A spring drum on a robot rocks about 20° each way on two short journals. Each runs in a ball bearing in a cast cheek, and each bearing needs a cover on the outside.

Requirements:
- Close the bearing's bore and keep its outer ring from moving outward.
- The cheek's machined boss is at least 113 mm across. Its bore is 55 mm, and the outer face of the 30 × 55 × 13 bearing lies 6 mm below the boss's face.
- The journal ends flush with the bearing and must not be touched.
- The boss has six M6 threads on a 94 mm circle.
- The space outside the bearing is filled with grease from outside, through a port for an M10×1 taper plug.
- Sideways load from the drum: about 200 N.
- The cap is in plain view, in dust and splashes.
- Quantity: 3,000 a year, two per robot.

The cap has to press on the outer ring and stay clear of the inner ring and the journal. A ring-shaped spigot does that: 54.95 mm outside, 47 mm inside and 6 mm long, which is just the bearing's depth below the face. Within it the cap is hollow, and this is the room for the grease.

The flange is 112 mm across, to stay on a 113 mm boss, and 10 mm thick. Six M6 heads sink 6 mm into it and leave 4 mm underneath; at 200 N in all, each screw sees about 33 N. The middle rises to 16 mm and carries the M10×1 port, tapped 9 mm deep and drilled through.

All but the holes is round. The cap is turned from a sawn slug of C45, drilled on the mill and painted. The spigot, the flange's underside and the port's thread are masked: in its bore the spigot has only 0.025 mm of room all round, less than a coat of paint.

CAD program (build123d, mm):

```python
"""Trunnion cap."""

import math
from typing import NamedTuple
from build123d import *

PITCH = {3: 0.5, 4: 0.7, 5: 0.8, 6: 1, 8: 1.25, 10: 1.5, 12: 1.75, 16: 2, 20: 2.5}
CLEARANCE = {3: 3.4, 4: 4.5, 5: 5.5, 6: 6.6, 8: 9, 10: 11, 12: 13.5, 16: 17.5, 20: 22}
HEAD = {3: 5.5, 4: 7, 5: 8.5, 6: 10, 8: 13, 10: 16, 12: 18, 16: 24, 20: 30}      # ISO 4762
SLIP = 0.05
SLOT_PLAY = 0.5             # of a dowel along its slot, each way
PLUG = 10
PLUG_PITCH = 1
PLUG_THREAD = 9


def up(z, x=0, y=0):
    return Plane((x, y, z), (1, 0, 0), (0, 0, 1))


def right(y, x=0, z=0):
    return Plane((x, y, z), (1, 0, 0), (0, -1, 0))


def left(y, x=0, z=0):
    return Plane((x, y, z), (1, 0, 0), (0, 1, 0))


def polar(radius, angle):
    return radius * math.cos(math.radians(angle)), radius * math.sin(math.radians(angle))


def circle_of(radius, count, start=0):
    return [polar(radius, start + 360 * k / count) for k in range(count)]


def rectangle(u0, u1, v0, v1, radius=0):
    return [(u0, v0, radius), (u1, v0, radius), (u1, v1, radius), (u0, v1, radius)]


class Holes(NamedTuple):
    """Like holes that go into the plane "at": drilled, reamed, tapped (d is the thread) or sunk with a flat floor."""
    at: Plane
    spots: list
    d: float
    depth: float
    kind: str = "drill"
    fine: float = 0         # the pitch of a fine thread

    @property
    def pitch(self):
        return self.fine or PITCH[self.d]

    def points(self):
        return [self.at.from_local_coords(spot) for spot in self.spots]

    def seen_from(self, seat):
        return self._replace(at=Plane(getattr(seat, "location", seat).inverse() * self.at.location))

    def hole_and_slot(self):
        """For a piece that slips over two dowels: a round hole places it, and a slot that points at that hole keeps it from turning."""
        first, second = self.points()
        return self._replace(spots=self.spots[:1]), Slot(Plane(second, first - second, self.at.z_dir), self.d, self.depth)


class Slot(NamedTuple):
    """A dowel's slot, which goes into the plane "at" and lies along its x."""
    at: Plane
    width: float
    depth: float

    def points(self):
        return [self.at.origin]

    def corners(self):
        half = self.width / 2
        return rectangle(-half - SLOT_PLAY, half + SLOT_PLAY, -half, half, half)


class Ports(NamedTuple):
    """Grease ports: drilled through into the room for the grease, and tapped no deeper than their plugs need."""
    at: Plane
    spots: list
    depth: float

    def drilled(self):
        return Holes(self.at, self.spots, PLUG - PLUG_PITCH, self.depth)

    def tapped(self):
        return Holes(self.at, self.spots, PLUG, PLUG_THREAD, "tap", PLUG_PITCH)


def port_holes(*sets):
    return [holes for ports in sets for holes in (ports.drilled(), ports.tapped())]


class Screws(NamedTuple):
    """A bolted joint: the heads bear on the plane "at", and clamp a thickness "grip"."""
    name: str
    at: Plane
    spots: list
    m: int
    length: int
    grip: float
    finish: str = "blackened steel"
    standard: str = "ISO4762"

    def clear(self, under=0):
        return Holes(self.at.offset(-under), self.spots, CLEARANCE[self.m], self.grip - under)

    def sunk(self, depth):
        return Holes(self.at.offset(depth), self.spots, HEAD[self.m] + (1 if self.m < 8 else 2), depth, "sink")

    def tapped(self, through=0):
        depth = (through or self.length - self.grip) + 2 * PITCH[self.m]
        return Holes(self.at.offset(-self.grip), self.spots, self.m, math.ceil(depth), "tap")


BLUE = "#2a62d4 paint"
TRUNNION_X = -280
TRUNNION_Z = 535
OUTER_CHEEK_Y, INNER_CHEEK_Y, TRUNNION_BOSS = -265, -35, 26
TRUNNION_CAP_SECTION = [(27, -6), (27.5 - SLIP / 2, -5.5), (27.5 - SLIP / 2, 0), (56, 0), (56, 8), (54, 10), (38, 10), (35, 16), (0, 16), (0, 0), (23.5, 0), (23.5, -6)]
CAP_SEATS = [right(OUTER_CHEEK_Y - TRUNNION_BOSS, TRUNNION_X, TRUNNION_Z), left(INNER_CHEEK_Y + TRUNNION_BOSS, TRUNNION_X, TRUNNION_Z)]
OUTER_CAP_SCREWS, INNER_CAP_SCREWS = (Screws(f"{side} cap screw", seat.offset(4), circle_of(47, 6), 6, 16, 4, BLUE) for side, seat in zip(("Outer", "Inner"), CAP_SEATS))


def outline(corners):
    """A face on XY through corners (u, v), or (u, v, radius) where they are rounded."""
    points, runs = [Vector(*corner[:2]) for corner in corners], []
    for k, corner in enumerate(corners):
        p, radius = points[k], corner[2] if len(corner) > 2 else 0
        a, b = (points[k - 1] - p).normalized(), (points[(k + 1) % len(points)] - p).normalized()
        half = math.radians(a.get_angle(b)) / 2
        runs.append([p + a * radius / math.tan(half), p + (a + b).normalized() * radius * (1 / math.sin(half) - 1), p + b * radius / math.tan(half)] if radius else [p])
    edges = []
    for run, following in zip(runs, runs[1:] + runs[:1]):
        if len(run) > 1:
            edges.append(Edge.make_three_point_arc(*run))
        if (run[-1] - following[0]).length > 1e-6:
            edges.append(Edge.make_line(run[-1], following[0]))
    face = Face(Wire(edges))
    return face if face.normal_at().Z > 0 else -face


def turn(section, at=Plane.XY, mode=Mode.ADD):
    """Revolves a half section of (r, z) about the plane's normal."""
    revolve(at.location * Plane.XZ.location * outline(section), Axis(at.origin, at.z_dir), mode=mode)


def boss(at, spots, d, height, mode=Mode.ADD):
    with Locations(at), Locations(*spots):
        Cylinder(d / 2, abs(height), align=(Align.CENTER, Align.CENTER, Align.MIN if height > 0 else Align.MAX), mode=mode)


def drill(*sets):
    for holes in sets:
        boss(holes.at, holes.spots, holes.d, -holes.depth, Mode.SUBTRACT)
        if holes.kind == "tap":
            boss(holes.at, holes.spots, *tap_drill(holes, -1), Mode.SUBTRACT)


def tap_drill(holes, way=1):
    return round(holes.d - holes.pitch + 0.01, 1), way * (holes.depth + 2 * holes.pitch)


CAP_PORT = Ports(up(16), [(0, 0)], 17)
CAP_HOLES = [h.seen_from(CAP_SEATS[0]) for h in (OUTER_CAP_SCREWS.clear(-6), OUTER_CAP_SCREWS.sunk(6))] + port_holes(CAP_PORT)

with BuildPart() as cap:
    turn(TRUNNION_CAP_SECTION)
    drill(*CAP_HOLES)

result = cap.part
```
